- Holds the end of a flexible conduit on a robot's wrist, where two motor leads arrive from the forearm.
- Datum: the wrist pivot; x back, z up.
- Pad on the wrist: flat, x = -173 to -125, z = -37 to -16, with M5 threads at (-167, -22), (-131, -22) and (-149, -30).
- Gland: M20 × 1.5, axis square to the pad at (-149, 2), so above the pad's edge. Its body seats on a hexagon 28 mm across flats, 32.3 mm over the corners, and its lock nut is 24 mm across flats; both need a flat seat.
- Load: the conduit flexes with every cycle. Allow 100 N at the gland, square to the pad.
- Indoors, with splashes.
- 300 a year.

The gland points the same way as the pad faces, so a flat plate is enough and no bend is needed. It lies on the pad and reaches up past its edge to the gland.

When the conduit pulls away from the pad, the plate bends at its two upper screws. The lever there is 24 mm, so 100 N gives 2.4 N m. Beside the holes 37 mm of 3 mm sheet remain, which gives 2400 / 55.5 = 43 MPa, low enough for DC01 under repeated flexing.

The outline covers the pad with 3 mm corners, then tapers to a 17 mm radius round the gland. The 20.5 mm hole passes the thread, and the ring left round it is 6.7 mm wide, enough to seat body and nut all round.

Three 5.5 mm holes match the pad. Their triangle keeps the plate from turning when the conduit pulls sideways. It is cut by laser, tumbled and powder coated.

CAD program (build123d, mm):

```python
"""Lead bracket, drawn flat: x and y here are x and z from the wrist pivot, and the face on the pad lies on z = 0."""

from collections import namedtuple
from math import acos, atan2, degrees
from build123d import *

CLEAR = {3: 3.4, 4: 4.5, 5: 5.5, 6: 6.6, 8: 9, 10: 11, 12: 13.5}
PLATE_T = 3
Gland = namedtuple("Gland", "thread tail bore insert conduit body across length nut")
SMALL_GLAND = Gland(20, 8, 15.5, (18, 2, 12), 21, 27, 28, 26, 24)
WRIST_PAD_X = (-173, -125)
WRIST_PAD_Z = (-37, -16)
WRIST_PAD_HOLES = ((-167, -22), (-131, -22), (-149, -30))
BRACKET_GLAND = (-149, 2)  # the gland's axis
X = Vector(1, 0, 0)


def disc(x, y, radius):
    with BuildSketch() as sketch:
        with Locations((x, y)):
            Circle(radius)
    return sketch.face()


def belt(wheels, inset=0):
    """The outline that runs anticlockwise round wheels (x, y, radius); a negative radius is a hollow curve."""
    wheels = [(Vector(x, y), r - inset) for x, y, r in wheels]
    pairs = list(zip(wheels, wheels[1:] + wheels[:1]))
    normals = [degrees(atan2((b - a).Y, (b - a).X) - acos((ra - rb) / (b - a).length)) for (a, ra), (b, rb) in pairs]
    with BuildSketch() as sketch:
        with BuildLine():
            for ((a, ra), (b, rb)), before, after in zip(pairs, normals[-1:] + normals, normals):
                sweep = (after - before) % 360 - (360 if ra < 0 else 0)
                ThreePointArc(*(a + X.rotate(Axis.Z, before + sweep * k / 2) * ra for k in range(3)))
                Line(a + X.rotate(Axis.Z, after) * ra, b + X.rotate(Axis.Z, after) * rb)
        make_face()
    face = sketch.face()
    return face if face.normal_at().Z > 0 else -face


def plate(face, thickness, holes=(), openings=()):
    """A flat piece with round holes (x, y, diameter) and other openings."""
    with BuildPart() as part:
        with BuildSketch():
            add(face)
            add([disc(x, y, d / 2) for x, y, d in holes] + list(openings), mode=Mode.SUBTRACT)
        extrude(amount=thickness)
    return part.part


def screw_holes(points, size=4):
    return [(x, y, CLEAR[size]) for x, y in points]


(left, right), low, r = WRIST_PAD_X, WRIST_PAD_Z[0], 3
wheels = [(left + r, low + r, r), (right - r, low + r, r), (right - r, WRIST_PAD_Z[1], r), (*BRACKET_GLAND, 17), (left + r, WRIST_PAD_Z[1], r)]

result = plate(belt(wheels), PLATE_T, [(*BRACKET_GLAND, SMALL_GLAND.thread + 0.5), *screw_holes(WRIST_PAD_HOLES, 5)])
```
